A gearmotor pulls down a tugger's spring-loaded tow pin by turning a small arm, whose ball bearing rolls on top of a block fixed to the pin. The pin travels 50 mm. At the top the bearing must rise 4 to 8 mm further than the block, so that a pin that snaps up never strikes it. The motor's shaft is 8 mm across with a flat and stands 10.5 mm out of a bracket's face; the moving block's near face is 12 mm from the same face, and the arm passes between the two. The bearing, 16 mm across with a 5 mm bore, sits beyond the arm, over the block. The spring pushes with 61 N at most, and the motor stalls at 8 Nm. It turns at 20 rpm, indoors; 300 a year.

Half the pin's travel is 25 mm; I add 3 mm to the throw. At 28 mm the bearing moves through 56 mm, 6 mm more than the pin, which is the clearance wanted at the top.

The 12 mm gap sets the thickness. A 10 mm plate runs with 1 mm free on each side, uses nearly all of the shaft, and has room for an M5 set screw in its edge, which presses on the shaft's flat. The far end is tapped M5 for the bearing's screw, so no nut sticks out toward the bracket.

The arm is a plain round-ended strip, 20 mm wide and 48 mm long, laser-cut from S235; the 8 mm bore is reamed and the part zinc plated. Normal work needs 61 N × 28 mm = 1.7 Nm. Even at the motor's stall of 8 Nm the section beside the bore, 624 mm³, sees only 13 MPa, so a harder steel would bring nothing.

CAD program (CadQuery, mm):

```python
"""Crank. Its shaft is the z axis; the follower stands on -y."""

import cadquery as cq

STROKE = 50
THROW = STROKE / 2 + 3
CRANK_T = 10
CRANK_W = 20

CRANK_SCREW = (
    cq.Workplane("XZ", origin=(0, CRANK_W / 2, CRANK_T / 2))
    .circle(5 / 2)
    .extrude(CRANK_W / 2)
)

result = (
    cq.Workplane("XY")
    .center(0, -THROW / 2)
    .slot2D(THROW + CRANK_W, CRANK_W, 90)
    .extrude(CRANK_T)
    .faces(">Z")
    .workplane(origin=(0, 0, 0))
    .hole(8)
    .pushPoints([(0, -THROW)])
    .hole(5)
    .faces("<Z")
    .edges(cq.selectors.RadiusNthSelector(1))
    .chamfer(0.5)
    .cut(CRANK_SCREW)
)
```
